When a child stands on the heel of a powered orthosis, the foot must not tip further than its set range. This piece is the fixed pin that ends the travel: it stands on the shank's outer face at an M8 thread, 40 mm from the ankle axis, and reaches through a curved slot in the foot's bracket, which lies 4 to 12 mm above that face. The slot will be cut to fit the pin. The child's 600 N can act 92 mm behind the ankle; each year takes 600 pieces.

The heel load reaches the pin as 600 N × 92 / 40 = 1,380 N. It acts at the middle of the bracket, 8 mm above the shank, and bends the pin with 11 N m.

A bare screw would take this on its thread. I put a steel tube round it, 12 mm outside and 9 mm inside, and clamp that against the shank. The tube has a section modulus of 116 mm³, so the heel load bends it with 95 MPa. Only the screw's pull holds the tube's foot down against this. Tightened to 16 N m, the screw pulls with about 10 kN and presses the tube's 49.5 mm² with 202 MPa. One side then stays pressed on the shank with 107 MPa and the other sees 297 MPa, which S355 carries. The torque must not go much higher: at 25 N m the tube would see 411 MPa and yield. The tube also gives the slot a smooth, round face to stop on.

At 13.5 mm long it stands 1.5 mm above the bracket, so the screw's head never pinches the moving foot. The piece is sawn from stock tube, tumbled and zinc plated, with no other machining.

The part in OpenSCAD (millimetres):

```openscad
// Stop sleeve. An M8 screw clamps it to the shank, and the slot in the foot's bracket moves along it.

$fn = 96;

d = 12;  // diameter of the sleeve round the M8 screw
wall = 1.5;
length = 13.5;

eps = 0.01;

module make_ring(d, bore, h) {
    difference() {
        cylinder(d = d, h = h);
        translate([0, 0, -eps])
            cylinder(d = bore, h = h + 2 * eps);
    }
}

make_ring(d, d - 2 * wall, length);
```
